Wanted: a cover for the wiper unit at each end of a module's carriage. Heights are from the frame's crown, lengths from the carriage's end face.

1. The wiper unit is 47 mm long and 73 mm wide at the carriage, narrowing by 0.6 degrees a side. It reaches from 0.6 to 11.5 mm high, and its outer lower edges are free to hook under.
2. It has two walls to stand on, 24.5 mm either side of the middle, and a cross bar whose inner face is 39 mm out.
3. A loose felt, 14 mm high, 41 to 45 mm out, must be pressed onto the strip below it.
4. The frame's crown is 57 mm wide, with shoulders 3 mm lower. The part passes over both without touching.
5. The carriage's face is 19 mm high and carries overhanging plates. A loose glide bar ends in the middle of the carriage's end face, 9.5 to 12 mm high, and must not slide out.
6. Comes off with a screwdriver, without loose fasteners.
7. Knocks, chips, coolant. 6,000 a year.

This part will be knocked, and it has to spring over a catch, so it is moulded in PA6-GF30 with 2 mm walls.

It is 50 mm long, and its top stays 3 mm below the carriage's face, clear of overhanging plates. The roof falls by 2 degrees. Above the felt its inside is about 12.5 mm high, which presses the 14 mm felt down by about 1.6 mm, as it stands on the strip.

That push would tip the cap, so two ribs stand on the wiper unit's walls. A third rib drops behind the cross bar and keeps the cap against the carriage, and a short one in the middle stops the glide bar.

Along each skirt a 28 mm bead catches 0.6 mm under the unit's edge. Its upper flank slopes at 30 degrees, so it lets go when a screwdriver lifts the skirt at a 6 x 1.5 mm notch. Whether 0.6 mm holds in use needs a trial. The nose is cut out to clear the crown by 0.6 mm.

The model, in build123d:

```python
"""Carriage cap: x = 0 on the carriage's end face, the frame's crown at z = 81. The deflector is the body of the wiper unit."""

import math
from build123d import *

FRAME_W = 80
CROWN_Z = 81
CROWN_W = 57
TOP_Z = 100
WING_Z = 81.6
CHANNEL_W, CHANNEL_Z = 47, (88.5, 91.5)
CAP_L, CAP_W, CAP_Z, CAP_SLOPE, CAP_TAPER, CAP_R, CAP_WALL = 50, 77.5, (79.5, 97), 2, 0.6, 3, 2
DRAFT = 1
BEAD_X, BEAD_CATCH, BEAD_LAND, BEAD_RELEASE, CAP_PLAY = (8, 36), 0.6, 0.4, 30, 0.25
PRY_L, PRY_H = 6, 1.5  # screwdriver notch in each skirt
DEFLECTOR_TOP = 92.5
DEFLECTOR_WALL = 2
FELT_X = 41
CAP_RIB_W, CAP_RIB_T, CAP_RIB_Z, CAP_STOP_L = 40, 1.2, 90, 6
HALF_W = FRAME_W / 2
DEFLECTOR_W = CAP_W - 2 * (CAP_WALL + CAP_PLAY)


def tan(degrees):
    return math.tan(math.radians(degrees))


def drafted(x, y, z, taper=DRAFT, radius=0):
    """A block that narrows upward, or widens with a negative taper; x, y and z each from and to."""
    with BuildPart() as block:
        with BuildSketch(Plane.XY.offset(z[0])):
            with Locations((x[0], y[0])):
                Rectangle(x[1] - x[0], y[1] - y[0], align=Align.MIN)
        grow = -(z[1] - z[0]) * tan(taper)
        with BuildSketch(Plane.XY.offset(z[1])):
            with Locations((x[0] - grow, y[0] - grow)):
                Rectangle(x[1] - x[0] + 2 * grow, y[1] - y[0] + 2 * grow, align=Align.MIN)
        loft(ruled=True)
        if radius:
            fillet(block.edges().group_by(Axis.Z)[1], radius)
    return block.part


def cap_body(inset=0):
    """The cap's outside or, set in by its wall, the room inside, which is open at the back."""
    nose, back = CAP_L - inset, -CAP_L
    half = lambda x: CAP_W / 2 - inset - x * tan(CAP_TAPER)
    with BuildPart() as body:
        with BuildSketch(Plane.XY.offset(CAP_Z[0])):
            Polygon((back, -half(back)), (nose, -half(nose)), (nose, half(nose)), (back, half(back)), align=None)
        extrude(amount=TOP_Z - CAP_Z[0], taper=DRAFT)
        split(bisect_by=Plane((0, 0, CAP_Z[1] - inset), z_dir=(tan(CAP_SLOPE), 0, 1)), keep=Keep.BOTTOM)
        fillet([e for e in body.edges() if e.center().Z > CAP_Z[0] + 1 and e.center().X > back + 1], CAP_R - inset)
        split(bisect_by=Plane.YZ)
    return body.part


def cap_beads():
    """Beads along both skirts: they ride over the deflector and catch under it, on a slope that lets go when the skirt is levered up."""
    root, catch = CAP_PLAY + CAP_WALL / 4, WING_Z - BEAD_CATCH * tan(BEAD_RELEASE)
    bead = [(CAP_PLAY, CAP_Z[0]), (root, CAP_Z[0]), (root, WING_Z + root * tan(BEAD_RELEASE)), (-BEAD_CATCH, catch), (-BEAD_CATCH, catch - BEAD_LAND)]
    with BuildPart() as beads:
        for x in BEAD_X:
            with BuildSketch(Plane.YZ.offset(x)):
                with Locations((DEFLECTOR_W / 2 - x * tan(CAP_TAPER), 0)):
                    Polygon(*bead, align=None)
        loft(ruled=True)
        mirror(about=Plane.XZ)
    return beads.part


def cap_seats():
    """Two ribs stand on the deflector's walls, so that the felt can't tip the cap; a short one between them stops the glide bar."""
    roof, half = CAP_Z[1] - CAP_WALL + CAP_PLAY, CAP_RIB_T / 2
    with BuildPart() as ribs:
        with GridLocations(0, CHANNEL_W + DEFLECTOR_WALL, 1, 2):
            add(drafted((-CAP_WALL, BEAD_X[1]), (-half, half), (DEFLECTOR_TOP, roof), -DRAFT))
        add(drafted((-CAP_WALL, CAP_STOP_L), (-half, half), (CHANNEL_Z[1], roof), -DRAFT))
        split(bisect_by=Plane.YZ)
    return ribs.part


def cap_rib():
    """Drops behind the deflector's cross bar and keeps the cap against the carriage."""
    front = FELT_X - DEFLECTOR_WALL - CAP_PLAY / 2
    return drafted((front - CAP_RIB_T, front), (-CAP_RIB_W / 2, CAP_RIB_W / 2), (CAP_RIB_Z, CAP_Z[1] - CAP_WALL), -DRAFT)


def cap_arch():
    """The nose's cut-out over the frame's crown."""
    y = CROWN_W / 2 + WING_Z - CROWN_Z
    return drafted((FELT_X, CAP_L + CAP_WALL), (-y, y), (CAP_Z[0], WING_Z))


with BuildPart() as cap:
    add(cap_body())
    add(cap_body(CAP_WALL), mode=Mode.SUBTRACT)
    add(cap_arch(), mode=Mode.SUBTRACT)
    add(drafted((-CAP_WALL, PRY_L), (-HALF_W, HALF_W), (CAP_Z[0], CAP_Z[0] + PRY_H)), mode=Mode.SUBTRACT)
    add(cap_beads())
    add(cap_seats())
    add(cap_rib())

result = cap.part
```
